A quadcopter's round lid carries the compass, so it must never be screwed down turned by half a turn; this part prevents that. It sits in a 4.2 mm hole in the lid's 1.5 mm thick inner ring, 108 mm from the centre, and drops through a 4.6 mm hole in the body's rim, which has no such hole on the opposite side. With the lid shut, the ring's underside is 2 mm above the rim; the lid's screws stand 96 mm from the centre on the same diameter, and their tips reach 4.5 mm past the start of their threads. A 13 mm bush surrounds the nearer screw above the ring, where there is 8 mm of headroom. It carries only the push of a hand, and 100 are made a year.

All it must do is hold the lid too high when the lid is the wrong way round. The peg reaches 9 mm below the ring, so 7 mm below the rim's surface. Turned round, the lid stands on it and tilts. At the screw beside it the lid is about 6.6 mm high, more than the 4.5 mm of thread that the screw has to spare, so that screw can't start.

The shank is 4 mm, which leaves 0.1 mm a side for adhesive in the ring and 0.3 mm a side in the rim. Its tip tapers to 2 mm to find the hole.

An 8 mm head, 2 mm thick, rests on top of the ring, so the peg can't fall through, and the head's underside adds bond area against a push from below. The head clears the neighbouring bush by 1.5 mm.

Printed PA12 is tough enough, and a hundred small pegs fit in a corner of a powder build.

CAD program (build123d, mm):

```python
"""Lid peg. z = 0 is the underside of the lid's ring."""

from build123d import *

PEG_D = 4
PEG_L = 9
PEG_HEAD = (8, 2)
PLATE = 1.5


def half_section(points):
    """The sketch of a turned piece, from (diameter, z) corners."""
    with BuildSketch(Plane.XZ) as section:
        with BuildLine():
            Polyline(*[(d / 2, z) for d, z in points], close=True)
        make_face()
    return section.sketch


head, high = PEG_HEAD
with BuildPart() as peg:
    revolve(half_section([(0, -PEG_L), (PEG_D - 2, -PEG_L), (PEG_D, 1 - PEG_L), (PEG_D, PLATE), (head, PLATE), (head, PLATE + high), (0, PLATE + high)]), Axis.Z)

result = peg.part
```
